Two springs press a friction pad against the bar of the saw's blade guide, and this part closes the front of the housing they sit in and takes their reaction. The housing's front face is 50 mm wide and 198 mm high, with a 20.2 mm groove down the middle. From the centre of that face, M5 threads lie 18 mm to each side, at 65 and 89 mm above and below. The springs lie on the centre line, 77 mm above and below, and push with 63 N each. M10 set screws bear on them, must be adjustable from the front, and gain 12 N a turn. Wash water reaches the part daily. We need 800 a year.

A flat plate does the whole job. It is laser cut from 5 mm 304 sheet, then tumbled to take the edges off, since hands pass it when the guide is moved.

The thickness comes from the two M10 threads that hold the set screws. At 1.5 mm pitch, 5 mm gives just over three turns, ample for a spring of 63 N; a thin nut on each screw can lock the setting. The threads sit directly over the springs.

Eight 5.5 mm clearance holes match the housing. Each spring has four screws round it, 12 mm above and below, so the plate hardly bends between them. The plate is as high as the housing and 52 mm wide, so it overlaps each side by 1 mm. Its corners are rounded to 4 mm.

The part in CadQuery (millimetres):

```python
"""Slide plate."""

import cadquery as cq

CLEAR = {4: 4.5, 5: 5.5, 6: 6.6, 8: 9, 10: 11}
SLIDE_W = 50
SLIDE_Z = (1452, 1650)
PLATE_T = 5
SLIDE_H = SLIDE_Z[1] - SLIDE_Z[0]
PLATE_SCREWS = [(x, z) for x in (-18, 18) for z in (-89, -65, 65, 89)]
PAD_SCREWS = (-77, 77)

plate = (
    cq.Workplane("XZ")
    .rect(SLIDE_W + 2, SLIDE_H)
    .extrude(PLATE_T)
    .edges("|Y")
    .fillet(4)
    .faces("<Y")
    .workplane(origin=(0, 0, 0))
    .pushPoints(PLATE_SCREWS)
    .hole(CLEAR[5])
    .pushPoints([(0, z) for z in PAD_SCREWS])
    .hole(10)
)

result = plate
```
